A float's electronics stand on a round plate near the top of its glass sphere. Datum: the hull's axis, x right, y back.

- Glass: 126 mm radius at this height. Five rubber pads, curved to a 118 mm radius, grip the rim at 49.5, 130.5, 211.5, 270 and 328.5 degrees. Each presses down with 36 N.
- Six posts below, at 111 mm radius and 9, 63, 117, 171, 225 and 315 degrees, with M5 screws from above.
- M3 screws from above for boards at (±63, ±28), (±63, ±63) and (0, ±28), and for modules at (35.5, 0), (88.5, 0), (-44, ±16) and (-80, ±16).
- A 40 mm motor on soft mounts passes through the middle.
- Twelve leads in split 7 mm grommets, at 111 mm radius and 36, 90, 111, 144, 198, 234, 241, 248, 286, 294, 302 and 342 degrees, laid in with their plugs on.
- Every gram counts. 80 a year.

Everything here is flat, so I laser cut it from 2 mm 5052 aluminium, 236 mm across to suit the pads. Sixteen M3 holes are drilled and tapped in a jig, which saves loose nuts under the boards.

A 46 mm hole leaves the motor 3 mm to move all round. Six 5.5 mm holes take the post screws. Each lead gets a 7 mm round seat with a 6 mm neck out to the rim: the lead slips in sideways, and its grommet can't slip out through the narrower neck.

To save weight I cut two windows, 112 mm wide, in front of and behind a 68 mm bar that carries the modules and the inner board screws. They take out about 73 g. The price is a narrow rim: between a lead's seat and a window only 6.5 mm of metal is left. At the front, the pad's 36 N bends that rim between posts 90 degrees apart, so it must pass a press test before the series.

CAD program (OpenSCAD, mm):

```openscad
// Deck.

$fn = 96;
FN_LARGE = 360;

CLEAR_5 = 5.5;
PLATE_R = 118;
DECK_T = 2;
POST_R = 111;
POST_AZ = [9, 63, 117, 171, 225, 315];
PACK_AZ = [342, 36, 90, 144, 198];
SHELF_R = 132;
MOTOR_HOLE = 46;
DECK_WINDOW_R = 101;
DECK_WINDOW_W = 112;
DECK_BAR = 68;
DECK_CORNER = 8;
LEAD_HOLE = 7;
LEAD_NECK = 6;
LEAD_AZ = [
    111,  // reed
    234,  // primer
    241,  // bubble
    248,  // lamp
    286,  // return switch
    294,  // pump switch
    302   // valve
];
BOARD_HOLES = [[-63, 28], [63, 28], [63, 63], [-63, 63], [0, 28]];
// x on the deck and size
MODEM = [62, [45, 41, 13]];
GPS = [-44, [30, 24, 9]];
RADIO = [-80, [33, 24, 9]];
MODULE_EAR = 4;
SCREW_HOLE = 3;
BOARD_SCREWS = [for (side = [1, -1], p = BOARD_HOLES) [p[0], side * p[1]]];
MODEM_SCREWS = [for (side = [-1, 1]) [MODEM[0] + side * (MODEM[1][0] / 2 + MODULE_EAR), 0]];
MODULE_SCREWS = concat(
    MODEM_SCREWS,
    [for (m = [GPS, RADIO], side = [-1, 1]) [m[0], side * (m[1][1] / 2 + MODULE_EAR)]]
);

// A round seat for each lead, with a neck out to the rim.
module lead_notches(d, neck) {
    for (azimuth = concat(PACK_AZ, LEAD_AZ))
        rotate(azimuth) translate([POST_R, 0]) {
            circle(d = d);
            translate([0, -neck / 2]) square([SHELF_R - POST_R + 1, neck]);
        }
}

module deck_windows() {
    offset(r = DECK_CORNER) offset(delta = -DECK_CORNER)
        difference() {
            intersection() {
                circle(DECK_WINDOW_R, $fn = FN_LARGE);
                square([DECK_WINDOW_W, 2 * PLATE_R], center = true);
            }
            square([2 * PLATE_R, DECK_BAR], center = true);
        }
}

module deck() {
    linear_extrude(DECK_T)
        difference() {
            circle(PLATE_R, $fn = FN_LARGE);
            deck_windows();
            lead_notches(LEAD_HOLE, LEAD_NECK);
            circle(d = MOTOR_HOLE, $fn = 180);
            for (azimuth = POST_AZ)
                rotate(azimuth) translate([POST_R, 0]) circle(d = CLEAR_5);
            for (p = concat(BOARD_SCREWS, MODULE_SCREWS))
                translate(p) circle(d = SCREW_HOLE);
        }
}

deck();
```
